- What it does: joins a robot's elbow to its first wrist reducer, while drive shafts turn inside it.
- Datum: the elbow's flange face. Twelve M8 threads on a 180 mm circle, a 150 mm centring recess 4.5 deep, and a case 208 mm wide that the forearm should not exceed.
- Wrist reducer: face 557 mm ahead, pilot 126 mm, eight M6 on a 142 mm circle, case 156 mm wide.
- A seal carrier, 106 mm wide and 10 thick, goes in from the front; its rear face lies 524 mm ahead of the datum. The space in front of it holds fluid grease and needs an M10 filling and an M10 venting port.
- Shafts: 31 mm over all, on the centre line.
- Load: the elbow drive peaks at 1,960 N m in bending, both ways.
- Users want three M8 points on top for hoses or sensors.
- Splashes and dust. 500 a year.

A round tube suits a piece that bends in any direction and has shafts in its middle. It is cast in A356, since it hangs far out on the arm. The mould lies along the tube, and one core rests in a print at each end, so the wall needs no windows.

The tube tapers from the elbow as the bending falls. At its slimmest, near the front, it is about 114 mm outside and 100 inside. Even the full 1,960 N m would give 1.96 × 10⁶ / 59,000 = 33 MPa there, against a fatigue limit near 60. The threaded points stand on bosses that rise 80 mm above the centre line, within the elbow's 104. Their threads are 12 deep, which takes a hole 18 deep to the drill's tip. Bosses of 68 mm would leave only 11 to 17 mm of metal over the hollow, so the holes would open into the tube and let in splashes and dust. At 80 mm there are 23 to 29 mm, and at least 5 stay whole under each hole. An M8 × 10 screw keeps each thread clean until it is used.

The rear flange is 204 mm wide and 12 thick. Next to it the tube narrows to 158 mm, which leaves room for the screw heads. The front swells to 158 mm to meet the reducer. The pilot seat and the seal carrier's seat are both bored from that end, so the seal runs true to the shaft.

CAD program (build123d, mm):

```python
"""Forearm. X runs along the tube toward the wrist, with the elbow's flange face at x = 74; Z is up."""

import math
from collections import namedtuple
from functools import cache
from build123d import *

Cut = namedtuple("Cut", "kind way spots size depth inner turn lead", defaults=[0, 0, 1])
Reducer = namedtuple("Reducer", "d pilot output_d length flange_from flange_to circle count screw sunk output_rings input_d dowel")  # dowel: x, diameter
WAYS = {"+X": (1, 0, 0), "-X": (-1, 0, 0), "+Y": (0, 1, 0), "-Y": (0, -1, 0), "+Z": (0, 0, 1), "-Z": (0, 0, -1)}


def spread(axis, centre, offsets):
    """Points round a centre, in the plane square to the axis X, Y or Z."""
    x, y, z = centre
    return [{"X": (x, y + a, z + b), "Y": (x + a, y, z + b), "Z": (x + a, y + b, z)}[axis] for a, b in offsets]


def polar(radius, angle):
    return radius * math.cos(math.radians(angle)), radius * math.sin(math.radians(angle))


def ring(axis, centre, circle, count, start=None):
    start = 180 / count if start is None else start
    return spread(axis, centre, [polar(circle / 2, start + 360 * k / count) for k in range(count)])


PITCH = {3: 0.5, 4: 0.7, 5: 0.8, 6: 1, 8: 1.25, 10: 1.5, 12: 1.75, 16: 2}  # ISO 261
CLEAR = {3: 3.4, 4: 4.5, 5: 5.5, 6: 6.6, 8: 9, 10: 11, 12: 13.5, 16: 18}  # ISO 273
STOCK = 3
DRAFT = 1.2
LEAD_IN = 0.6
PILOT_PLAY = 0.14
WITNESS = (3, 2)
FOREARM = 885
WRIST_UNIT = Reducer(156, 126, 128, 54, 8, 48, 142, 8, 6, 8, ((114, 8, 6), (86, 8, 6)), 45, (-43, 6))  # J4 and J5, hollow
CASE_FRONT = 74
FOREARM_CIRCLE, FOREARM_SCREWS, FOREARM_SPIGOT, SPIGOT = 180, 12, 150, 4
J4_CASE_X = -254
FOREARM_END, FOREARM_FLANGE = FOREARM + J4_CASE_X, 12
FOREARM_SKIN = [(102, CASE_FRONT - 8.5), (102, CASE_FRONT + 13.5), (79, CASE_FRONT + 17, 3), (74, 120, 100), (62, 205, 300), (58, 400, 500),
                (57, 582, 30), (79, 606, 6), (79, FOREARM_END + 4)]
FOREARM_CORE = [(0, 18), (66, 20), (66, 115, 100), (55, 205, 300), (51, 400, 500), (50, 606, 6), (58, 613, 4), (58, FOREARM_END + 50), (0, FOREARM_END + 52)]
FOREARM_BOSSES = [(x, 0, 80) for x in (190, 322, 454)]  # so high that their blind holes end 5 or more above the hollow
J4_WALL_X = 598
J4_WALL_D = 106
J4_WALL_T = 10
J4_INLET, J4_OUTLET = (616, 0, -77), (616, 0, 77)
FOREARM_CUTS = {
    "spigot end": Cut("face", "-X", [(CASE_FRONT - SPIGOT, 0, 0)], 208, 5, 128),
    "spigot": Cut("spigot", "-X", [(CASE_FRONT, 0, 0)], 208, SPIGOT, FOREARM_SPIGOT - PILOT_PLAY),
    "flange holes": Cut("drill", "-X", ring("X", (CASE_FRONT, 0, 0), FOREARM_CIRCLE, FOREARM_SCREWS), CLEAR[8], 16),
    "screw seats": Cut("back", "-X", [(CASE_FRONT + FOREARM_FLANGE, 0, 0)], 208, 5, 165),
    "J4 case face": Cut("face", "+X", [(FOREARM_END, 0, 0)], 162, 6, 112),
    "J4 seat": Cut("seat", "+X", [(FOREARM_END - 8, 0, 0)], WRIST_UNIT.pilot, 8, 114),
    "J4 case threads": Cut("tap", "+X", ring("X", (FOREARM_END, 0, 0), WRIST_UNIT.circle, WRIST_UNIT.count), 6, 14.5, 16.5),
    "seal carrier seat": Cut("seat", "+X", [(J4_WALL_X, 0, 0)], J4_WALL_D, J4_WALL_T + 1.5),
    "inlet seat": Cut("sink", "-Z", [J4_INLET], 18, STOCK),
    "grease inlet": Cut("tap", "-Z", [J4_INLET], 10, 11, 24),
    "outlet seat": Cut("sink", "+Z", [J4_OUTLET], 18, STOCK),
    "grease outlet": Cut("tap", "+Z", [J4_OUTLET], 10, 11, 24),
    "J4 witness mark": Cut("drill", "+Y", [(FOREARM_END - 5, FOREARM_SKIN[-1][0], 0)], *WITNESS),
    "equipment pads": Cut("sink", "+Z", FOREARM_BOSSES, 32, STOCK),
    "equipment threads": Cut("tap", "+Z", FOREARM_BOSSES, 8, 12),
}


def facing(way, origin=(0, 0, 0)):
    """The plane through origin that looks that way."""
    return Plane(origin, x_dir=(0, 1, 0) if way[1] == "X" else (1, 0, 0), z_dir=WAYS[way])


def outline(points, plane=Plane.XY, inset=0):
    """A closed outline through (x, y) or (x, y, corner radius)."""
    with BuildSketch(plane) as sketch:
        with BuildLine():
            Polyline(*[p[:2] for p in points], close=True)
        make_face()
        for x, y, radius in (p for p in points if len(p) > 2):
            fillet(sketch.vertices().sort_by_distance((x, y, 0))[0], radius)
        if inset:
            offset(amount=-inset, kind=Kind.INTERSECTION)
    return sketch.sketch


def patch(size, plane=Plane.XY):
    """A circle of that diameter, or a rectangle (width, height, corner radius)."""
    with BuildSketch(plane) as sketch:
        if not isinstance(size, tuple):
            Circle(size / 2)
        elif size[2] == min(size[:2]) / 2:
            SlotOverall(max(size[:2]), min(size[:2]), rotation=0 if size[0] > size[1] else 90)
        else:
            RectangleRounded(*size)
    return sketch.sketch


def spin(points, axis="Z", centre=(0, 0, 0), mode=Mode.ADD):
    """Revolves (radius, along) points about an axis through centre."""
    along, across = Vector(WAYS["+" + axis]), Vector((0, 1, 0) if axis == "X" else (1, 0, 0))
    revolve(outline(points, Plane(centre, x_dir=across, z_dir=across.cross(along))), Axis(centre, along), mode=mode)


def rod(d, start, end, axis="Z", centre=(0, 0, 0), mode=Mode.ADD):
    extrude(patch(d, facing("+" + axis, centre).offset(start)), end - start, dir=WAYS["+" + axis], mode=mode)


def barrel(points, axis, centre=(0, 0, 0), pull="+Z"):
    """A revolved body that lies in the parting plane; both its ends fall away from the parting."""
    along, start, end, r = Vector(WAYS["+" + axis]), points[0][1], points[-1][1], max(p[0] for p in points) + 1
    fall = r * math.tan(math.radians(DRAFT))
    with BuildPart() as piece:
        spin([(0, start), *points, (0, end)], axis, centre)
        extrude(outline([(start + 0.1, 0), (start + 0.1 + fall, -r), (end - 0.1 - fall, -r), (end - 0.1, 0), (end - 0.1 - fall, r), (start + 0.1 + fall, r)],
                        Plane(centre, x_dir=along, z_dir=along.cross(Vector(WAYS[pull])))), r, both=True, mode=Mode.INTERSECT)
    return piece.part


def tap_drill(thread):
    return round(thread - PITCH[thread] + 0.001, 1)


def drilled_depth(cut):
    return {"tap": cut.inner or cut.depth + 3 * PITCH.get(cut.size, 0), "ream": cut.depth + 1}.get(cut.kind, cut.depth)


def cutter(cut):
    """What one such feature takes away, about the origin, open toward +z."""
    with BuildPart() as tool:
        r = 0 if isinstance(cut.size, tuple) else cut.size / 2
        if cut.kind in ("drill", "tap", "ream"):
            pilot, deep = {"tap": tap_drill(cut.size) / 2 if cut.kind == "tap" else 0, "ream": r - 0.125}.get(cut.kind, r), drilled_depth(cut)
            spin([(0, 0), (pilot, 0), (pilot, -deep), (0, -deep - 0.6 * pilot)])
            rod(cut.size, -cut.depth, 0)
        elif cut.kind in ("seat", "trench"):
            boss, lead = cut.inner / 2 * (cut.kind == "trench"), cut.lead * LEAD_IN
            spin([(boss, 0), (r, 0), (r, cut.depth - lead), (r + lead, cut.depth), (boss, cut.depth)])
        elif cut.kind == "chamfer":
            spin([(0, -LEAD_IN), (r, -LEAD_IN), (r + 2 * LEAD_IN, LEAD_IN), (0, LEAD_IN)])
        elif cut.kind == "spigot":
            spin([(cut.inner / 2, 0), (r, 0), (r, cut.depth), (cut.inner / 2 - LEAD_IN, cut.depth), (cut.inner / 2, cut.depth - LEAD_IN)])
        elif cut.kind == "back":
            spin([(cut.inner / 2, 0), (r, 0), (r, -cut.depth), (cut.inner / 2, -cut.depth)])
        else:
            rod(cut.size, 0, cut.depth)
    return tool.part


def machine(cuts):
    tools = {name: cutter(cut) for name, cut in cuts.items()}
    if cuts:
        add([facing(cut.way, spot).location * Rot(0, 0, cut.turn) * tools[name] for name, cut in cuts.items() for spot in cut.spots], mode=Mode.SUBTRACT)


@cache
def forearm_body():
    with BuildPart() as forearm:
        add(barrel(FOREARM_SKIN, "X"))
        for x, y, z in FOREARM_BOSSES:
            spin([(0, 50), (14, 50), (9, z + STOCK), (0, z + STOCK)], "Z", (x, y, 0))
    return forearm.part


@cache
def forearm_room():
    with BuildPart() as room:
        spin(FOREARM_CORE, "X")
    return room.part


with BuildPart() as forearm:
    add(forearm_body())
    add(forearm_room(), mode=Mode.SUBTRACT)
    machine(FOREARM_CUTS)

result = forearm.part
```
